An indicator stand is brought to zero by a finger screw, which pulls a sprung rocker down toward a fixed foot. Heights are from the top of the brass washer under the screw's shoulder, at mid-travel.

- Washer: 9 mm outside, 4.3 bore. Below it, the rocker's hole is 5 mm.
- Foot: M4 x 0.5 thread from −3.2 to −14.0 mm.
- Below the foot is a blind pocket, 6.5 mm in diameter, with its floor at −17.7.
- Travel 0.7 mm each way. Outward, a bought clip (DIN 6799, size 2.3, 0.6 thick) on the screw must meet the foot's underside.
- Beside it, 18.5 mm from its axis, stands a boss of 18.5 mm diameter, its top edge rounded 2.5 mm and 0.5 above the datum. A socket of 20.5 mm on the same line starts at +5.5.
- Tension up to 315 N, turned by fingertips. Greased; oil and chips.
- 4,000 a year.

Fingertips have to turn this against 315 N at worst, so I want the widest wheel that the neighbours allow. At 19.5 mm it passes the boss's rounded edge by about half a millimetre, helped by chamfered rims. With its dome it stands 4.4 mm high, under the socket.

It is turned in one piece from free-cutting steel, knurled on the rim and blackened. A low neck of 6.5 mm is the shoulder, so that friction on the washer acts at a small radius.

The thread stops at a plain 3.3 mm tip. The clip's groove there, 2.3 mm in diameter, puts the clip's face 14.7 mm below the shoulder, 0.7 from the foot's underside at mid-travel. One more millimetre of tip backs up the clip. The end is then at −16.3, and at the inner stop it still has 0.7 mm to the pocket's floor. A relief under the head lets the thread run out.

CAD program (CadQuery, mm):

```python
"""Fine screw. Runs greased. The clip on its tip meets the foot's underside, and so ends its way out."""

import math

import cadquery as cq

PILOT_L = 1.5
RIDGE_TOP = 11.7
FINE_WASHER = (9, 4.3, 0.8)
SCREW_D = 4
FINE_PITCH = 0.5
WHEEL_D, WHEEL_T, WHEEL_DOME, WHEEL_NECK_D, WHEEL_NECK_L = 19.5, 3.6, 0.6, 6.5, 0.2
FINE_TRAVEL = 0.7  # of the screw, each way
CLIP_GROOVE = 2.3
CLIP_T = 0.6
CLIP_PLAY = 0.05
CLIP_END = 1
WHEEL_Z = RIDGE_TOP + FINE_WASHER[2]
CLIP_AT = WHEEL_Z + PILOT_L + FINE_TRAVEL
FINE_L = CLIP_AT + CLIP_T + CLIP_END


def thumb_screw(pitch, length, tip_l, neck_d, neck_l, head_d, head_t, dome):  # a fine knurl on the rim
    """A screw for the fingers, with a plain tip of tip_l; its shoulder lies on z = 0."""
    r, root, top = SCREW_D / 2, SCREW_D / 2 - 0.7 * pitch, neck_l + head_t
    rim = head_d / 2 - 0.5
    dome_r = (rim**2 + dome**2) / (2 * dome)
    half = math.asin(rim / dome_r) / 2
    return (
        cq.Workplane("XZ")
        .moveTo(0, -length)
        .lineTo(root, -length)
        .lineTo(root, tip_l - length)
        .lineTo(r, r - root + tip_l - length)
        .lineTo(r, -2)
        .lineTo(root, -1.5)
        .lineTo(root, 0)
        .lineTo(neck_d / 2, 0)
        .lineTo(neck_d / 2, neck_l)
        .lineTo(rim, neck_l)
        .lineTo(head_d / 2, neck_l + 0.5)
        .lineTo(head_d / 2, top - 0.5)
        .lineTo(rim, top)
        .threePointArc(
            (dome_r * math.sin(half), top + dome - dome_r * (1 - math.cos(half))),
            (0, top + dome),
        )
        .close()
        .revolve(360, (0, 0, 0), (0, 1, 0))
    )


screw = thumb_screw(FINE_PITCH, FINE_L, FINE_L - CLIP_AT + 0.5, WHEEL_NECK_D, WHEEL_NECK_L, WHEEL_D, WHEEL_T, WHEEL_DOME)
groove = (
    cq.Workplane("XY", origin=(0, 0, -CLIP_AT - CLIP_T))
    .circle(SCREW_D)
    .circle(CLIP_GROOVE / 2)
    .extrude(CLIP_T + CLIP_PLAY)
)

result = screw.cut(groove)
```
